Each landing skid of a camera drone is a tube 18 mm in diameter and 440 mm long. It needs soft feet, two on each side of the leg, which meets the skid in the middle. The leg's metal tee reaches 12.6 mm below the skid's axis and must stay off a hard floor while the aircraft stands, with 15 N on each foot. The tee is 28 mm wide along the skid.

A hard landing puts 184 N on one skid, so about 46 N on each of its four feet. Surfaces are grass, tarmac and studio floors, which must not be marked. The feet must not catch in grass when the aircraft slides a little. They stay on for good, and weight counts. We need 1,600 a year.

A plain foam ring does this for about 11 g. It is foamed in a two-part mould round a core pin, which gives bore and rounded ends in one shot; at 1,600 a year the simple mould is worth having.

The bore is 18 mm, the size of the tube, so the sleeve can be glued all round. The outside is 32 mm, which makes the wall 7 mm. The foam then stands 3.4 mm lower than the tee. With 26 mm it would be only 0.4 mm; in a hard landing the tee would touch, and could mark a studio floor.

The foam must yield less than 3.4 mm under 46 N. It is a polyurethane foam of about 0.25 g/cm³ that takes at least 0.12 N/mm² to be pressed by a quarter. When the tee is about to touch, a strip 12 mm wide and 68 mm long, between the rounded ends, is pressed by more than that, so the foot carries at least 12 x 68 x 0.12 = 98 N. This is enough even if the skid bends and the foot beside the tee takes the load of two, 92 N. Whether the foam keeps the metal off the floor, at 15 N and at 92 N, is still to be tested on samples.

A length of 80 mm spreads the 46 N along the skid; two such sleeves fit easily on each side of the tee. The outer edges are rounded to 6 mm, so that grass slides past and the ends don't peel. A rounding of 3 mm would leave each end an upright face of 4 mm, which can catch in grass; now it is 1 mm.

CAD program (CadQuery, mm):

```python
"""Skid sleeve."""

import cadquery as cq

SKID_D = 18
SLEEVE_D = 32  # keeps the leg's metal tee off the floor in a hard landing
SLEEVE_LEN = 80

result = (
    cq.Workplane("XY")
    .circle(SLEEVE_D / 2)
    .circle(SKID_D / 2)
    .extrude(SLEEVE_LEN / 2, both=True)
    .edges(cq.selectors.RadiusNthSelector(-1))
    .fillet(6)
)
```
